A technician draws a power supply module out of its bay by this handle, with up to 100 N. It folds down against the front and swings out 90°.

Datum: the pivot axis, midway between the two ears; sizes in mm. The ears' inner faces are at ±37.2 and the ears are 0.8 thick; nothing may pass their outer faces. A spring washer takes 0.7 beside each ear. The pivots have 4 mm shoulders and 5.5 mm, 120° heads on the inside, made to suit your length.

Each ear offers two stop edges: one upright, 3.75 behind the axis, between 5 and 8.2 below it; one level, 1.25 below the axis, between 6 and 8.1 in front. Round the axis the ear is solid to a radius of 5.4.

Folded, it must clear a mains plug, 27 wide and 20 high, centred 19 left and 3.5 below, and the bay's floor 19.5 below. The inlet's flange stands 6 behind the axis and reaches 34.25 to the left. 100,000 a year.

A U bent from 2.5 x 11 mm strip does the job in one piece: 5052-H32 aluminium, which takes a bend radius of one thickness, stamped in a progressive die, tumbled and anodised.

With 100 N over 50 mm of fingers the bar sees 50 x 35.25 − 50 x 12.5 = 1,138 Nmm. Divided by 11 x 2.5² / 6 that is 99 MPa, under a yield of 160.

Folded, the bar lies 15 to 17.5 below the axis, between plug and floor. The pivot holes are countersunk, so the heads lie flush beside the plug. The legs' top corners are rounded to 4.5: they sweep a radius of 5.9 and just pass the inlet's flange at 6, where square corners would sweep 7.8 and hit it.

A half-sheared peg on each leg, 2.5 in diameter, 2.5 behind and 7.4 below the axis, meets one ear edge at each end of the swing. It stands out 1.4: across the washer's gap and 0.7 into the ear's thickness.

The part in CadQuery (millimetres):

```python
"""Handle. Origin on the pivots' axis. The rivets' heads lie flush, to leave room for the mains plug."""

import cadquery as cq

W = 76
T = 0.8  # sheet
IN = W / 2 - T
CONE = 120
PIVOT_Z = 19.5
HANDLE_W = 11
HANDLE_T = 2.5
HANDLE_Z = 2
WASHER_GAP = 0.7
SHOULDER_HEAD = 5.5
PIVOT_HOLE = 4.15
PEG_D, PEG_H, PEG_BACK, PEG_DOWN = 2.5, 1.4, 2.5, 7.4  # a peg on each leg meets its ear at both ends of the swing

outer = IN - WASHER_GAP
inner = outer - HANDLE_T
top, bottom = HANDLE_W / 2, HANDLE_Z - PIVOT_Z

handle = (
    cq.Workplane("XZ", origin=(0, HANDLE_W / 2, 0))
    .polyline([
        (-outer, top), (-outer, bottom), (outer, bottom), (outer, top),
        (inner, top), (inner, bottom + HANDLE_T), (-inner, bottom + HANDLE_T), (-inner, top),
    ])
    .close()
    .extrude(HANDLE_W)
    .edges("|Y").edges(">>Z[1]").fillet(HANDLE_T)  # inside of the bends
    .edges("|Y and <Z").fillet(2 * HANDLE_T)  # outside of the bends
    .edges("|X and >Z").fillet(4.5)
)

for side in (-1, 1):
    leg_face = cq.Workplane(cq.Plane(origin=(side * inner, 0, 0), normal=(-side, 0, 0)))
    handle = (
        handle.copyWorkplane(leg_face)
        .pushPoints([(0, 0)])
        .cskHole(PIVOT_HOLE, SHOULDER_HEAD, CONE)
    )

    # half-sheared
    peg_face = cq.Plane(origin=(side * inner, PEG_BACK, -PEG_DOWN), normal=(-side, 0, 0))
    peg = cq.Workplane(peg_face).circle(PEG_D / 2).extrude(-(HANDLE_T + PEG_H))
    pocket = cq.Workplane(peg_face).circle(PEG_D / 2).extrude(-PEG_H)
    handle = handle.union(peg).cut(pocket)

result = handle
```
